Eight bent rods slide between conveyor rollers to lift a bag. Two parallel bars, one 100 mm above the other, hold them in a row; this is the bar, the same in both places. Datum: the bar's middle, with x along it.
- Rods: 12 mm, upright, at x ±50, ±150, ±250 and ±350. Each must be lockable in height and direction, and replaceable alone.
- Two carrier arms, 20 mm thick, at x ±205, with one M8 thread each. They touch the bar's back, 12.5 mm from the rods' centres.
- A bar takes up to 2.8 kN across, spread over the rods.
- Yearly need: 800.
- Dust and washing.

A straight row of holes needs no more than flat bar, so this is 25 x 30 mm aluminium, sawn to 750 mm and drilled in a jig.

The rods stand in 12.2 mm holes through the full 30 mm height, so they slide in with little play. An M6 thread from the back meets each hole through 6.4 mm of wall. A set screw there locks one rod without disturbing the others.

The two arm screws pass through 9 mm holes at ±205. The worst bending is there, from the two rods outside each arm: 350 N x (145 + 45) mm = 67 Nm. With the hole taken out, 21 x 25 mm is left, which gives about 30 MPa. Knocks matter more than the bag's load, so the section has plenty in hand.

The model, in build123d:

```python
"""Comb bar."""

import math
from functools import cache
from build123d import *

DRILL_POINT = 140
METRIC = {3: (0.5, 2.5, 3.4, 5.5, 6.5), 4: (0.7, 3.3, 4.5, 7, 8), 5: (0.8, 4.2, 5.5, 8.5, 10), 6: (1, 5, 6.6, 10, 11),
          8: (1.25, 6.8, 9, 13, 15), 10: (1.5, 8.5, 11, 16, 18), 12: (1.75, 10.2, 13.5, 18, 20),
          16: (2, 14, 17.5, 24, 26), 20: (2.5, 17.5, 22, 30, 33)}
CLAW_X = 205
BAR_L = 750
BAR_SIZE = (25, 30)
TINES = 8
TINE_PITCH = 100
TINE_HOLE = 12.2
TINE_XS = [(k - (TINES - 1) / 2) * TINE_PITCH for k in range(TINES)]
CUT = Mode.SUBTRACT


def spun(points):
    """A body of revolution about Z through (diameter, z) points; a third number rounds that corner."""
    with BuildPart() as part:
        with BuildSketch(Plane.XZ) as section:
            Polygon(*[(p[0] / 2, p[1]) for p in points], align=None)
            for d, z, r in (p for p in points if len(p) > 2):
                fillet(section.vertices().sort_by_distance((d / 2, z, 0))[0], r)
        revolve(axis=Axis.Z)
    return part.part


@cache
def tapped(size, depth, through=False):
    """A tapped hole going down from z = 0; a blind one is drilled three pitches deeper."""
    pitch, drill = METRIC[size][:2]
    floor = depth + 3 * pitch
    end = [(0, -depth)] if through else [(drill, -depth), (drill, -floor), (0, -floor - drill / 2 / math.tan(math.radians(DRILL_POINT / 2)))]
    return spun([(0, 2), (size, 2), (size, -depth), *end])


@cache
def plain_hole(d, depth, head=0, sunk=0):
    """A drilled hole going down from z = 0, with a counterbore if a head is sunk."""
    return spun([(0, 2), (head or d, 2), *([(head, -sunk), (d, -sunk)] if head else []), (d, -depth), (0, -depth)])


def clearance(size, depth, sunk=0):
    return plain_hole(METRIC[size][2], depth, METRIC[size][4] if sunk else 0, sunk)


def facing(point, y, way):
    """The place on the bar's side at (x, z) whose own Z points outward, toward way * Y."""
    return Pos(point[0], y, point[1]) * Rot(-90 * way, 0, 0)


def cut_at(places, tool):
    """Takes a tool body out of the piece that is being built, at each place."""
    add([place * tool for place in places], mode=CUT)


with BuildPart() as part:
    Box(BAR_L, *BAR_SIZE)
    cut_at([Pos(x, 0, BAR_SIZE[1] / 2) for x in TINE_XS], plain_hole(TINE_HOLE, BAR_SIZE[1]))
    cut_at([facing((x, 0), BAR_SIZE[0] / 2, 1) for x in TINE_XS], tapped(6, BAR_SIZE[0] / 2 - 3, True))
    cut_at([facing((way * CLAW_X, 0), BAR_SIZE[0] / 2, 1) for way in (-1, 1)], clearance(8, BAR_SIZE[0]))

result = part.part
```
